This plate joins the left end of a laser engraver's cross beam to the wheels that carry it, which run inside a hollow side beam. Let x count outward from the cross beam's end, v back from its front face and z up from the bench: the cross beam is 55 mm deep and takes M3 screws at z 99, v 12 and 50, plus a belt-tension screw at z 97.5, v 38.5; the side beam's wall fills x 5 to 7, with a slot at z 74 to 82. Beyond the wall, two wheels on M4 shoulder screws stand at z 50, v 6.5 and 48.5, their shoulders starting at x 15, while an upper wheel's axle (M3 at z 70, v 27.5) and a belt bracket (M3 at z 70, v 3.5 and 10.5) bear on a face at x 11. The wheels carry about 14 N, the belt pulls with up to 88 N, and we need 3,000 a year.

Seen from the front, the part is a step: down the beam's end, out through the slot, and down again behind the wall. That is a constant section, so it is extruded in 6063 and sawn to the beam's 55 mm depth.

The end flange is 4 mm thick and the wheel plate starts at x 8, so each clears the wall by 1 mm. The beam's screws and the tension screw are countersunk into the flange. The 4 mm web has 2 mm of air above and below in the slot. From the wheels alone, with 14 N on an 18 mm lever, it sees 252 / 147 mm³, under 2 MPa. The belt pulls along its 55 mm depth, where it is much stiffer.

The wheel plate is 3 mm thick. Two 8 mm bosses, left standing when the face is milled, reach x 15 for the shoulder screws and give M4 a thread of 7 mm. The upper axle and the belt bracket bear on the milled face itself.

The part in build123d (millimetres):

```python
"""Left end plate. Outward is -X here, so the face at x 11 is drawn at X = -11; Y is v, and Z counts up from the bench."""

from collections import namedtuple
from functools import cache
from math import hypot, radians, tan
from build123d import *

HALF = 304
WALL = 2.5
SIDES = (-1, 1)
ROD_D = 6
WHEEL_ROOT = 10
WHEEL_BASE = 42
PRELOAD = 0.04                              # the eccentrics press the wheels so far onto their rods
WHEEL_LIFT = WHEEL_ROOT + ROD_D / 2 - PRELOAD
BEARING_625 = (5, 16, 5, 8.5, 8.51)
SPACER_D = 8
SPACER_L = 4.5
FLOAT = 0.5                                 # the two lower right wheels guide the gantry; the other four can slide so far each way on their axles
WHEEL_OUT = SPACER_L + BEARING_625[2] / 2
BLOCK = 10
DRAW_OFF = 5.5
KEEPER_PITCH = 7
Y_ROD_U = 15
Y_ROD_Z = (37, 83)
BEAM_HALF = 271
BEAM_W = 55
BEAM_HI = 105
BEAM_PORTS = [(12, 99), (50, 99)]
END_T, END_WEB, WHEEL_PLATE_T, WHEEL_PLATE_LO = 4, (76, 80), 3, 39
WHEEL_PLATE_U = Y_ROD_U + WHEEL_OUT
Y_WHEELS = [(BEAM_W / 2 + k * WHEEL_BASE / 2, Y_ROD_Z[0] + WHEEL_LIFT) for k in SIDES]
Y_TOP_WHEEL = (BEAM_W / 2, Y_ROD_Z[1] - WHEEL_LIFT)
Y_ANCHOR_Z = 70
Y_ANCHOR_FOOT_V = 7
X_BELT_V = 33
X = Vector(1, 0, 0)
Y = Vector(0, 1, 0)
CUT = Mode.SUBTRACT
UPRIGHT = (Align.CENTER, Align.CENTER, Align.MIN)
PITCH = {2: 0.4, 2.5: 0.45, 3: 0.5, 4: 0.7, 5: 0.8, 6: 1}
CLEAR = {2: 2.4, 2.5: 2.9, 3: 3.4, 4: 4.5, 5: 5.5}
POINT = tan(radians(31))                    # of a 118 degree drill, per mm of radius
Bore = namedtuple("Bore", "kind at way d depth size")


def holes(kind, size, depth, way, points):
    """kind: plain or flat (size is the diameter); clear, sunk, tapped, blind or port (size is the screw's thread)."""
    return [Bore(kind, Vector(p), Vector(way), CLEAR[size] if kind in ("clear", "sunk") else size, depth, size) for p in points]


def pilot_depth(bore):
    return bore.depth + 2 * PITCH[bore.size]


def drill(bores):
    """Cuts a list of holes in the piece that is being built."""
    alike = {}
    for b in bores:
        alike.setdefault((b.kind, b.d, b.depth, b.size), []).append(b)
    for (kind, d, depth, size), same in alike.items():
        with Locations(*[Plane(b.at, z_dir=b.way) for b in same]):
            Cylinder(d / 2, depth, align=UPRIGHT, mode=CUT)
            if kind == "sunk":
                Cone(1.12 * size, d / 2, 1.12 * size - d / 2, align=UPRIGHT, mode=CUT)
            if kind == "blind":
                core = (size - PITCH[size]) / 2
                Cylinder(core, pilot_depth(same[0]), align=UPRIGHT, mode=CUT)
                with Locations((0, 0, pilot_depth(same[0]))):
                    Cone(core, 0, core * POINT, align=UPRIGHT, mode=CUT)


def span(x0, x1, y0, y1, mode=Mode.ADD):
    """A rectangle between these limits, in the sketch that is being drawn."""
    with Locations(((x0 + x1) / 2, (y0 + y1) / 2)):
        Rectangle(abs(x1 - x0), abs(y1 - y0), mode=mode)


def corners(sketch, points):
    return [v for v in sketch.vertices() if any(hypot(v.X - x, v.Y - y) < 0.01 for x, y in points)]


def round_bar(d, start, end, mode=Mode.ADD):
    way = Vector(end) - Vector(start)
    with Locations(Plane(Vector(start), z_dir=way)):
        Cylinder(d / 2, way.length, align=UPRIGHT, mode=mode)


WHEEL_FACE = HALF - WHEEL_PLATE_U - BEAM_HALF       # from the X beam's end out to the face that carries the wheels
X_DRAW = (X_BELT_V + DRAW_OFF, BEAM_HI - WALL - BLOCK / 2)
Y_ANCHOR_SCREWS = [(Y_ANCHOR_FOOT_V + k * KEEPER_PITCH / 2, Y_ANCHOR_Z) for k in SIDES]
WHEEL_BOSS = {-1: (SPACER_L - FLOAT, 4), 1: (SPACER_L, 5)}      # height and thread, on the left and on the right


@cache
def end_plate_section(s):
    with BuildSketch(Plane.XZ) as sk:
        span(0, s * END_T, END_WEB[0], BEAM_HI)
        span(0, s * WHEEL_FACE, *END_WEB)
        span(s * (WHEEL_FACE - WHEEL_PLATE_T), s * WHEEL_FACE, WHEEL_PLATE_LO, END_WEB[1])
        fillet(corners(sk, [(s * END_T, BEAM_HI), (0, END_WEB[0]), (s * WHEEL_FACE, END_WEB[1]), (s * END_T, END_WEB[1]),
                            (s * (WHEEL_FACE - WHEEL_PLATE_T), END_WEB[0])]), 0.6)
    return sk.sketch


def end_plate_holes(s):
    boss, size = WHEEL_BOSS[s]
    return [*holes("sunk", 3, END_T, -s * X, [(s * END_T, v, z) for v, z in BEAM_PORTS + [X_DRAW] * (s < 0)]),
            *holes("tapped", size, WHEEL_PLATE_T + boss, -s * X, [(s * (WHEEL_FACE + boss), v, z) for v, z in Y_WHEELS]),
            *holes("tapped", 3, WHEEL_PLATE_T, -s * X, [(s * WHEEL_FACE, v, z) for v, z in [Y_TOP_WHEEL, *Y_ANCHOR_SCREWS]])]


def end_plate(s):
    with BuildPart() as p:
        extrude(end_plate_section(s), BEAM_W, dir=Y)
        for v, z in Y_WHEELS:
            round_bar(SPACER_D, (s * WHEEL_FACE, v, z), (s * (WHEEL_FACE + WHEEL_BOSS[s][0]), v, z))
        drill(end_plate_holes(s))
    return p.part


@cache
def make_left_end_plate():
    return end_plate(-1)


result = make_left_end_plate()
```
